A guide wheel of a welding carriage turns on this axle, which hangs from the carriage's floor. Heights are measured up from the underside of the lower wheel bearing.

- Carries two bearings, bore 8 mm, each 7 mm high with inner rings 12.5 mm across, and a 1 mm spacer between them.
- Above them come an 11 mm post and 5 mm of floor plate with an 8 mm hole, ending at 31 mm. The whole stack must be clamped tight.
- Above the plate is a 20 mm round pocket; a slide passes at 43 mm.
- Below the bearing there are 2 mm to the wheel's underside.
- Load: 0.5 kN sideways at 1.5 mm, with 0.35 kN along the axle, 15 mm off its axis.
- The clamping must survive vibration and come undone with hand tools.
- 600 a year.

At the floor plate the load bends the axle with 0.5 × 24.5 + 0.35 × 15 = 17.5 N m. The bearings fix the diameter at 8 mm, a section modulus of 50 mm³, so the stress is about 350 MPa if the post takes no share. That rules out mild steel; I turn it from 42CrMo4 and blacken it.

A head 12 mm across and 1.6 mm thick bears on the inner ring alone and stays inside the wheel. The 7.99 mm journal runs to 30.5 mm, just short of the plate's top, so the thinner thread relief carries little of the bending. An M6 thread ends at 40.6 mm, long enough for a washer and a full lock nut and still under the slide.

The head is too thin for a spanner, so a 4 mm hexagon socket in its end holds the axle while the nut is turned.

The part in build123d (millimetres):

```python
"""Fixed axle."""

import math
from build123d import *

NUT_H = 7
WASHER_T = 1.6  # ISO 7089, M6 and M8
LEAD_IN = 0.4  # chamfer on bores and shaft ends
CENTRE_D = 2  # 60 degree centre holes
RING_FIT = 0.01
B608 = (8, 12.5, 22, 7)
VEE_Z = 10.5
FOOT_H = 42
BOTTOM = 77
BASE_T = 12
DECK = BOTTOM + BASE_T
WHEEL_RIM = 7
WHEEL_Z = FOOT_H + VEE_Z - WHEEL_RIM / 2
WHEEL_SEATS = (2, 10)  # undersides of the two bearings
RING_D = 12
NUT_POCKET = (20, 7)
AXLE_KEY, AXLE_SOCKET = 4, (4.05, 4, 5.5)  # across flats, its depth, and the depth drilled
Z = Vector(0, 0, 1)
DOWN = (Align.CENTER, Align.CENTER, Align.MAX)


def at(way, point, x_dir=None):
    """A place whose z axis points that way."""
    return Location(Plane(point, x_dir=x_dir, z_dir=way))


def facing(way, *points):
    return [at(way, point) for point in points]


def drilled(places, d, depth):
    with Locations(*places):
        Cylinder(d / 2, depth, align=DOWN, mode=Mode.SUBTRACT)


def centred(start=None, end=None):
    """Centre holes in the ends of a shaft along z."""
    with Locations(*[at(way, (0, 0, z)) for way, z in ((-Z, start), (Z, end)) if z is not None]):
        Cone(0, CENTRE_D / 2, CENTRE_D / 2 / math.tan(math.radians(30)), align=DOWN, mode=Mode.SUBTRACT)


def contour(steps, inside=False):
    """(radius, z) along turned steps [z, (diameter, z), ...], with every outer corner chamfered."""
    way, z, points = -1 if inside else 1, steps[0], []
    sizes = [None, *(d for d, _ in steps[1:]), None]
    for k, (d, end) in enumerate(steps[1:], 1):
        rise = [LEAD_IN * 3 if other is None else way * (d - other) / 2 for other in (sizes[k - 1], sizes[k + 1])]
        first, last = (round(min(LEAD_IN, h / 3, (end - z) / 4), 1) if h > 0 and d else 0 for h in rise)
        points += [(d / 2 - way * first, z), (d / 2, z + first), (d / 2, end - last), (d / 2 - way * last, end)]
        z = end
    return list(dict.fromkeys(points))


def section(outside, inside=None):
    """Half the section of a turned piece about z."""
    bore = contour(inside, True) if inside else [(0, outside[0]), (0, outside[-1][1])]
    with BuildSketch(Plane.XZ, mode=Mode.PRIVATE) as half:
        Polygon(*contour(outside), *reversed(bore), align=None)
    return half.sketch


def axle_steps(nut_face):
    """Head, journal, relief and M6 thread; z = 0 is the underside of the lower bearing."""
    end = nut_face - WHEEL_Z - WHEEL_SEATS[0]
    return [-1.6, (RING_D, 0), (B608[0] - RING_FIT, end - 0.5), (4.6, end + 1.5), (6, end + WASHER_T + NUT_H + 1)]


FIXED_AXLE = axle_steps(DECK - NUT_POCKET[1])


def key_socket(head):
    """A key holds the axle here while its nut is tightened."""
    drilled(facing(-Z, (0, 0, head)), AXLE_KEY, AXLE_SOCKET[2])
    hexagon(AXLE_SOCKET[0], head, head + AXLE_SOCKET[1], Mode.SUBTRACT)


def hexagon(af, low, high, mode=Mode.ADD):
    with BuildSketch(Plane.XY.offset(low), mode=Mode.PRIVATE) as flats:
        RegularPolygon(af / 2, 6, major_radius=False)
    extrude(flats.sketch, amount=high - low, dir=Z, mode=mode)


with BuildPart() as axle:
    revolve(section(FIXED_AXLE), Axis.Z)
    centred(end=FIXED_AXLE[-1][1])
    key_socket(FIXED_AXLE[0])

result = axle.part
```
